Design the outer shell of a compact cleaning robot. It encloses frame, tanks and electronics, and carries the roof with its push handle. Origin: floor under the drive axle; y forward, z up.

- It stands at z 204 on a steel base plate 524 mm wide, y −203 to 438. M5 screws come from below at (±118, 407), (±249, 130) and (±110, −181).
- The roof rests on it at z 800, screwed from inside with 4.2 mm thread-forming screws at (±178, 326), (±196, 170), (±196, −60) and (±90, −150).
- Inside: a frame 434 mm wide, up to z 785, and a tank 416 mm wide, y −140 to 280, whose shoulder reaches z 788.
- A tank neck, 350 × 220 mm and centred at y 15, rises through the top.
- The battery's end plate, y −25 to 127, z 219 to 397, passes out to the right.
- A 40 mm pipe leaves the rear at x −138, z 752.
- Two hoses run down the rear at x ±138, y −217, in clips at z 278, the right one also at z 705. A level tube at (−238, −139) has a clip at z 278 and a 14 mm elbow into this part at z 646.
- Cables come down from the roof ahead of the tank, and in from a camera on each side at y −94, z 784. The roof's nose camera, 62 mm wide, dips into the front rim.
- Separate covers close the side and front openings; their M4 screws follow this part.
- Hands push the handle forward with 300 N at z 857.
- At most 600 mm wide. Wet rooms, knocks.
- 1,000 a year; mould cost matters.

This is a hollow shape some 650 mm long and 600 mm high that draws in at the top. An injection mould that size is hard to pay back at 1,000 a year. I have it rotationally moulded in HDPE, 6 mm thick, as a closed form in a left and right mould half. HDPE also takes knocks without cracking.

The openings are routed afterwards: floor, top, front and both sides. One mould then makes a sound closed shape, and the cuts are more accurate than moulded edges. Screw holes are drilled in a jig; those for the base and the covers take brass inserts.

Rotational moulding shrinks unevenly, so the fits are loose. The tank neck has 4 mm all round, and the 40 mm pipe a 54 mm hole. The foot is rounded to 8 mm outside, which helps the powder fill the edge. The rim at z 800 is rounded to 2 mm, since powder fills a sharp corner badly; it is no more, because the roof's edge, 3.5 mm thick, stands there. A shallow groove runs round each side cover.

The height is tight over the tank's shoulder, where the roof screws at (±196, 170) and (±196, −60) sit. Pan heads 3.5 mm high would leave 800 − 6 − 3.5 − 788 = 2.5 mm; a body that comes out 0.5% short takes 3 mm. So the roof has flat-head screws, in holes countersunk from inside, which leaves 800 − 6 − 788 = 6 mm, or 3 mm in a short body. All eight holes are alike, so that one screw serves.

A 300 N push pulls each rear base insert with 300 × 653 / 588 / 2 = 167 N. That needs a pull-out test in HDPE.

The model, in build123d:

```python
"""Body."""

import math
from functools import cache
from itertools import accumulate
from build123d import *

BOTH = (1, -1)
SIDE = Plane.YZ  # sketches in y, z; heights are x
FRONT = Plane((0, 0, 0), x_dir=(-1, 0, 0), z_dir=(0, 1, 0))  # sketches in -x, z; heights are y
CLEAR = {3: 3.4, 4: 4.5, 5: 5.5, 6: 6.6, 8: 9}  # clearance holes of metric screws
TAPPER_PILOT = 3.3
INSERT_D = 4  # thread of the covers' knurled brass inserts, set hot in the moulded body
BELT_Z = 204
SHOULDER_Z = 776
CREASE_Z = 800
BROW_Z = 872
TOP_Z = 878
BELT = ((0, 444), (65, 439), (125, 423), (178, 398), (212, 367), (237, 325), (255, 270), (266, 190), (268, 80), (265, -20), (251, -92), (210, -148), (145, -185), (70, -204), (0, -209))
BODY_ROWS = (
    (BELT_Z, BELT),
    (SHOULDER_Z, ((0, 426), (62, 420), (118, 404), (165, 379), (199, 348), (224, 312), (241, 266), (252, 190), (254, 80), (251, -20), (239, -88), (204, -144), (143, -182), (70, -202), (0, -207))),
    (CREASE_Z, ((0, 424), (61, 418), (115, 402), (160, 377), (191, 346), (215, 308), (230, 263), (240, 190), (242, 80), (240, -20), (228, -85), (196, -139), (139, -177), (68, -198), (0, -203))),
    (BROW_Z, ((0, 330), (49, 328), (94, 321), (131, 309), (156, 292), (173, 267), (183, 236), (194, 175), (201, 80), (202, -20), (195, -77), (173, -121), (124, -147), (61, -159), (0, -161))),
    (TOP_Z, ((0, 318), (47, 316), (90, 309), (125, 298), (148, 283), (164, 261), (174, 233), (185, 174), (192, 80), (193, -20), (186, -75), (166, -115), (120, -139), (59, -151), (0, -153))),
)
SPANS = (0, 2, 6, 8, 11, 14)  # the points at which one face of the skin ends and the next begins
BODY_WALL, BODY_R = 6, (8, 3, 4, 2)  # radii of its foot, outside and inside, under its top, and of its rim
BODY_FLOOR = ((34, 426), (165, 378), (222, 300), (239, 190), (239, -35), (204, -128), (120, -167), (50, -182))  # opening in its floor
BODY_SCREWS = tuple((s * x, y) for s in BOTH for x, y in ((118, 407), (249, 130), (110, -181)))
ROOF_SCREWS = tuple((s * x, y) for s in BOTH for x, y in ((178, 326), (196, 170), (196, -60), (90, -150)))
ROOF_SINK_D = 9.4  # their flat heads lie flush inside, clear of the tank's shoulder
PANEL_T = 3
STAND_OFF = 0.5
PROUD = PANEL_T + STAND_OFF
SIDE_PANEL = ((371, BELT_Z + 1), (328, 768), (-36, 768), (-72, BELT_Z + 1))  # y, z
SIDE_WINDOW = ((270, 216), (260, 640), (0, 640), (-29, 400), (-29, 216))  # the battery passes through it
SIDE_SCREWS = ((313, 741), (332, 515), (350, 231), (-12, 743), (-27, 517), (-41, 231))  # y, z
SIDE_PANEL_R, SEAM_R, SEAM_DEEP, SEAM_OFF = 20, 4, 1.4, 3  # a groove in the body runs round each side panel
FRONT_SCREWS = ((174, 756), (166, 514), (152, 255))
FRONT_WINDOW = ((136, 213), (150, 760), (84, 760), (84, 788))  # right half
POD_CABLE = (-94, 784)
HOSE_X = 138
HOSE_Y = -217
INLET_Z = 752
GAUGE_AT = (-238, -139)
GAUGE_Z = 646
CLIP_Z = 278
TOP_CLIP_Z = 705
NECK = (350, 220)
NECK_Y = 15
INLET_HOLE = 54  # in the body, with room for the shrinkage of body and tank


def mirrored(half):
    """A whole outline from its right half."""
    return [*half, *((-x, y) for x, y in reversed(half) if x)]


def rounded(points, r=0, grow=0):
    """A polygon with corners of radius r, grown all round."""
    with BuildSketch() as sketch:
        with BuildLine():
            Polyline(*points, close=True)
        make_face()
        if r:
            fillet(sketch.vertices(), r)
        if grow:
            offset(amount=grow)
    return sketch.sketch


def oblong(width, height, r, at=(0, 0), angle=0):
    with BuildSketch() as sketch:
        with Locations(at):
            if 2 * r >= min(width, height):
                Circle(width / 2) if width == height else SlotOverall(max(width, height), min(width, height), rotation=angle + 90 * (height > width))
            else:
                RectangleRounded(width, height, r, rotation=angle)
    return sketch.sketch


def disc(d, at=(0, 0)):
    return oblong(d, d, d, at)


def prism(outline, start, end, plane=Plane.XY, draft=0):
    """An outline on a plane, from one height to another; it narrows on the way by the draft."""
    with BuildPart() as block:
        face = plane.offset(start).from_local_coords(outline.face() if outline.face().normal_at().Z > 0 else -outline.face())
        extrude(face if end > start else -face, amount=abs(end - start), taper=draft)
    return block.part


def post(d, start, end, at=(0, 0), plane=Plane.XY, draft=0):
    """A round post or hole of diameter d at its start."""
    seat = Plane(plane.from_local_coords((*at, start)), z_dir=plane.z_dir * (1 if end > start else -1))
    length = abs(end - start)
    return Solid.make_cone(d / 2, d / 2 - length * math.tan(math.radians(draft)), length, seat) if draft else Solid.make_cylinder(d / 2, length, seat)


def half_curve(points, steps):
    ends = [Vector((points[1] - points[0]).length / steps[1], 0, 0), Vector(-(points[-1] - points[-2]).length / (steps[-1] - steps[-2]), 0, 0)]
    return Edge.make_spline(points, ends, parameters=steps, scale=False)


@cache
def skin_wires(rows, wall):
    """The outlines of a skin, moved in by a wall; each point lies on the mitre of the two bands that meet there."""
    grid = [[Vector(x, y, z) for x, y in half] for z, half in rows]
    steps = [0, *accumulate((b - a).length for a, b in zip(grid[0], grid[0][1:]))]
    wires = []
    for k, row in enumerate(grid):
        curve, moved = half_curve(row, steps), []
        for i, point in enumerate(row):
            along = Vector(curve.geom_adaptor().DN(steps[i], 1))
            below = (point - grid[k - 1][i]).cross(along).normalized() if k else Vector(0, 0, -1)
            above = (grid[k + 1][i] - point).cross(along).normalized() if k < len(grid) - 1 else Vector(0, 0, 1)
            moved.append(point - (below + above) * (wall / (1 + below.dot(above))))
        curve = half_curve(moved, steps)
        ways = [Vector(curve.geom_adaptor().DN(step, 1)) for step in steps]
        spans = [Edge.make_spline(moved[a:b + 1], [ways[i] * (steps[b] - steps[a]) for i in (a, b)], parameters=[(step - steps[a]) / (steps[b] - steps[a]) for step in steps[a:b + 1]], scale=False)
                 for a, b in zip(SPANS, SPANS[1:])]
        wires.append(Wire([*spans, *(span.mirror(Plane.YZ).reversed() for span in spans[::-1])]))
    return wires


@cache
def skin(wall=0, rows=BODY_ROWS):
    return Solid.make_loft(skin_wires(rows, wall), ruled=True)


def on_skin(start, way, wall=0, rows=BODY_ROWS):
    """The plane that touches a skin where a line from outside meets it."""
    point, normal = min(skin(wall, rows).find_intersection_points(Axis(start, way)), key=lambda hit: (hit[0] - Vector(start)).length)
    normal = normal if normal.dot(Vector(way)) < 0 else -normal
    return Plane(point, x_dir=Vector(0, 0, 1).cross(normal), z_dir=normal)


def on_side(side, y, z, wall=0):
    return on_skin((400 * side, y, z), (-side, 0, 0), wall)


def on_front(x, z, wall=0):
    return on_skin((x, 600, z), (0, -1, 0), wall)


def side_seats():
    """Where the screws of the side panels bear."""
    return [on_side(s, y, z, -PROUD) for s in BOTH for y, z in SIDE_SCREWS]


def front_seats():
    return [on_front(s * x, z, -PROUD) for s in BOTH for x, z in FRONT_SCREWS]


@cache
def panel_seam(wall):
    """The groove round the right side panel, or what lies a wall behind it; it runs out through the body's foot."""
    (front, _), front_top, rear_top, (rear, _) = SIDE_PANEL
    corners = (((front, BELT_Z - 10), 1, 0), (front_top, 1, 1), (rear_top, -1, 1), ((rear, BELT_Z - 10), -1, 0))
    line = bent_path(SIDE_PANEL_R + SEAM_OFF, *((0, y + dy * SEAM_OFF, z + dz * SEAM_OFF) for (y, z), dy, dz in corners))
    path = line.project_to_shape(skin_below(SEAM_DEEP - SEAM_R), direction=(1, 0, 0))[0]
    with BuildPart() as seam:
        with BuildSketch(Plane(path @ 0, z_dir=path % 0)):
            Circle(SEAM_R + wall)
        sweep(path=path)
    return seam.part


@cache
def body_form(wall):
    """The rotationally moulded body: its outside, or with a wall its inside."""
    with BuildPart() as form:
        add(skin(wall, BODY_ROWS[:3]))
        fillet(form.faces().sort_by(Axis.Z)[-1 if wall else 0].edges(), BODY_R[2 if wall else 0])
        if not wall:
            fillet(form.faces().sort_by(Axis.Z)[-1].edges(), BODY_R[3])
        add([panel_seam(wall), panel_seam(wall).mirror(Plane.YZ)], mode=Mode.SUBTRACT)
        if wall:
            fillet(form.faces().sort_by(Axis.Z)[0].edges(), BODY_R[1])
    return form.part


@cache
def skin_below(wall):
    """The skin's long band alone, drawn on past both its ends."""
    (z0, low), (z1, high) = BODY_ROWS[:2]
    more = 60 / (z1 - z0)
    rows = tuple((z0 + (z1 - z0) * f, tuple((a + (c - a) * f, b + (d - b) * f) for (a, b), (c, d) in zip(low, high))) for f in (-more, 1 + more))
    return skin(wall, rows)


def body_openings():
    """What is routed out of the body after moulding: plane, outline, and the heights between which the wall is cut."""
    cuts = [(Plane.XY, outline, CREASE_Z - BODY_WALL - 2, CREASE_Z + 1)
            for outline in (oblong(NECK[0] + 8, NECK[1] + 8, 44, (0, NECK_Y)), oblong(200, 50, 12, (0, 352)))]
    cuts += [(Plane.XY, rounded(mirrored(BODY_FLOOR), 40), BELT_Z + BODY_WALL + 2, BELT_Z - 1), (FRONT, rounded(mirrored(FRONT_WINDOW), 9), 374, 450), (FRONT, oblong(76, 44, 9, (0, 792)), 402, 430)]
    cuts += [(inlet_seat(), disc(INLET_HOLE), -24, 16)]
    return cuts + [(SIDE, rounded(SIDE_WINDOW, 9), 226 * s, 280 * s) for s in BOTH]


def hose_seat(side, z=CLIP_Z):
    """Where the clip of the suction hose (left) or the drain hose stands on the body."""
    return on_skin((side * HOSE_X, HOSE_Y, z), (-side * 0.37, 0.93, 0))


def gauge_seat(z):
    return on_skin((*GAUGE_AT, z), (0.84, 0.54, 0))


def inlet_seat():
    return Plane(on_skin((-HOSE_X, -400, INLET_Z), (0, 1, 0)).origin, x_dir=(1, 0, 0), z_dir=(0, -1, 0))


def body_holes():
    """What is drilled in the body: a plane on its outside, the diameter and the depth."""
    through = BODY_WALL + 2
    holes = [(seat.offset(-PROUD), INSERT_D + 1, through) for seat in side_seats() + front_seats()]
    holes += [(Plane((x, y, BELT_Z), z_dir=(0, 0, -1)), 6, through) for x, y in BODY_SCREWS]
    holes += [(Plane((x, y, CREASE_Z)), CLEAR[4], through) for x, y in ROOF_SCREWS]
    holes += [(on_side(s, *POD_CABLE), 12, through + 1) for s in BOTH]
    holes += [(seat, TAPPER_PILOT, through) for seat in (hose_seat(-1), hose_seat(1), hose_seat(1, TOP_CLIP_Z), gauge_seat(CLIP_Z))]
    return holes + [(gauge_seat(GAUGE_Z), 14, through + 1)]


@cache
def make_body():
    with BuildPart() as body:
        add(body_form(0))
        add(body_form(BODY_WALL), mode=Mode.SUBTRACT)
        add([prism(outline, a, b, plane) for plane, outline, a, b in body_openings()], mode=Mode.SUBTRACT)
        add([post(d, 4, -depth, plane=seat) for seat, d, depth in body_holes()], mode=Mode.SUBTRACT)
        add([post(ROOF_SINK_D + 2, CREASE_Z - BODY_WALL - 1, CREASE_Z - BODY_WALL + 3, at, draft=45) for at in ROOF_SCREWS], mode=Mode.SUBTRACT)
    return body.part


def bent_path(r, *points):
    with BuildLine() as path:
        FilletPolyline(*points, radius=r)
    return path.wire()


result = make_body()
```
